The rear support of a 71 g toy quadcopter. Positions are from the floor (z) and the side rotors' axis (x, toward the tail).

- It stands on the middle plane under the tail boom, whose underside slopes up from z = 31 at x = 43 to z = 37 at x = 52.
- A vertical slot in the boom takes it: x = 44.1 to 51.1, 2.5 mm wide at its top and 2.7 mm at its mouth, open at its top at z = 40.4.
- The two front feet touch the floor at about x = -50. The centre of mass is near x = 10, and the aircraft must sit level and not rock back.
- The battery is drawn straight down in front of it and reaches x = 38.5.
- After the leg is in, a screw is driven from straight below through a 3.9 mm hole in the boom at x = 40.3. The leg must stay behind x = 42.2 there.
- Tail-first landings are common. The worst case is a 1 m fall, 0.7 J, on this foot.
- Cement is available at assembly; the joint needn't open again.
- Yearly need: 100,000.

A foot straight below the slot would stand at about x = 48. I sweep the leg back instead, so the sole lies at x = 61 to 66, more than 50 mm behind the centre of mass. The sweep also takes the leg away from the battery's path.

It is a flat ABS moulding, 2.4 mm thick. The mould parts on the middle plane and opens sideways, so the swept outline, the window and the curled heel cost nothing in tooling.

The upper edge follows the boom's sloping underside, and the leg bears there on a shoulder of about 1 mm at each end of the tenon. The tenon is as thick as the leg, 6.8 mm long, and rises to z = 40.2. Because the boom slopes, its front edge is buried more than 8 mm, which resists the levering of a tail-first landing. The play in the slot is for solvent cement.

The window lightens the upper half. Its corners have a radius of 0.7 mm, since a sharp one would start a crack under the boom. The tenon's front corner at the shoulder has a radius of 0.5 mm, since a tail-first landing that levers the leg pulls hardest there, and a sharp corner would crack. The play at the slot's mouth, 0.15 mm, leaves room for it: the round just meets the mouth's edge, and the leg settles 0.01 mm further back.

The model, in build123d:

```python
"""Tail leg."""

import math
from build123d import *

WALL = 1.0
DRAFT = 1.0  # degrees
TAIL = (94, 0, 50.5)
TAIL_FLANGE = [(-31.15, 6), (-25.2, 23), (-4, 33.2), (25, 34.4), (32, 26.5), (24.4, 17.6)]
DECK_TOP = 28  # top of the deck that the boom starts from
BOOM_END = TAIL[0] + TAIL_FLANGE[0][0] - 0.15
DECK_UNDER = DECK_TOP - WALL
KEEL = [(21.5, 24.3, 23.9, DECK_UNDER), (29, 17.8, 14.5, DECK_UNDER), (36.4, 13.8, 11.9, DECK_UNDER), (41, 11.2, 6, 29.6), (52, 7.1, 3.6, 37), (BOOM_END + 0.5, 5.7, 3.4, 42.5)]  # x, half width at rim and keel, keel height
LEG_T = 2.4
LEG_BEVEL = 0.3
TAIL_LEG = [(43, 31), (50.6, 17.6), (58, 5.8), (61.3, 0), (65.6, 0), (66.9, 1.6), (67.2, 4.6), (65.9, 4.6), (65.2, 3.6), (64, 4.6), (54.4, 31.8), (52, 37)]
TAIL_LEG_WINDOW = [(48, 29.6), (54.6, 17.2), (56.8, 17.8), (52.2, 31.4)]
TAIL_TENON = (44.2, 51, LEG_T, 40.2)
TENON_ROUND = 0.5  # in the front corner at the shoulder, which a tail-first landing pulls open


def inset(points, by):
    """A closed outline moved inward, with mitred corners."""
    turn = math.copysign(1, sum(a[0] * b[1] - b[0] * a[1] for a, b in zip(points, points[1:] + points[:1])))
    moved = []
    for a, b, c in zip(points[-1:] + points[:-1], points, points[1:] + points[:1]):
        m, n = (Vector(p[1] - q[1], q[0] - p[0]).normalized() * turn for p, q in ((a, b), (b, c)))
        p = Vector(b) + (m + n) * (by / (1 + m.dot(n)))
        moved.append((p.X, p.Y))
    return moved


def height_on(line, x):
    (x0, z0), (x1, z1) = next((pair for pair in zip(line, line[1:]) if x <= pair[1][0]), line[-2:])
    return z0 + (z1 - z0) * (x - x0) / (x1 - x0)


def lean(height, draft=DRAFT):
    return abs(height) * math.tan(math.radians(draft))


def oblong(x0, x1, y0, y1):
    return [(x0, y0), (x1, y0), (x1, y1), (x0, y1)]


def outline(points, rounds=None):
    """A polygon that faces up, whichever way round its corners run; rounds gives some corners a radius, by their number."""
    backward = sum(a[0] * b[1] - b[0] * a[1] for a, b in zip(points, points[1:] + points[:1])) < 0
    face = Face(Wire.make_polygon(points[::-1] if backward else points))
    for k, radius in (rounds or {}).items():
        face = face.fillet_2d(radius, [face.vertices().sort_by_distance(Vector(points[k]))[0]])
    return face


def drafted(points, z0, z1, draft=DRAFT):
    """An outline drawn from z0 to z1, narrowing by the draft as it goes."""
    ends = [(points, z0), (inset(points, lean(z1 - z0, draft)), z1)]
    return Solid.make_loft([Wire.make_polygon([(x, y, z) for x, y in ring]) for ring, z in ends], ruled=True)


def tenon(sizes, y, foot):
    """A leg's flat tenon, with a lead-in at its tip."""
    x0, x1, thickness, tip = sizes
    with BuildPart() as part:
        add(drafted(oblong(x0, x1, y - thickness / 2, y + thickness / 2), foot, tip, 0))
        chamfer(part.edges().group_by(Axis.Z)[-1], 0.3)
    return part.part


def keel_height(x):
    return height_on([(row[0], row[3]) for row in KEEL], x)


with BuildPart() as leg:
    with BuildSketch(Plane.XZ):
        add(outline([(TAIL_LEG[0][0], keel_height(TAIL_LEG[0][0]))] + TAIL_LEG[1:]))
        with BuildSketch(mode=Mode.SUBTRACT) as window:
            add(outline(TAIL_LEG_WINDOW))
            fillet(window.vertices(), 0.7)
    extrude(amount=LEG_T / 2, both=True)
    faces = leg.faces().filter_by(Axis.Y)
    chamfer([edge for face in faces for edge in face.inner_wires()[0].edges()], LEG_BEVEL)
    add(tenon(TAIL_TENON, 0, keel_height(TAIL_TENON[0]) - 0.1))
    corner = Vector(TAIL_TENON[0], 0, keel_height(TAIL_TENON[0]))
    fillet(leg.edges().filter_by(Axis.Y).sort_by_distance(corner)[0], TENON_ROUND)

result = leg.part
```
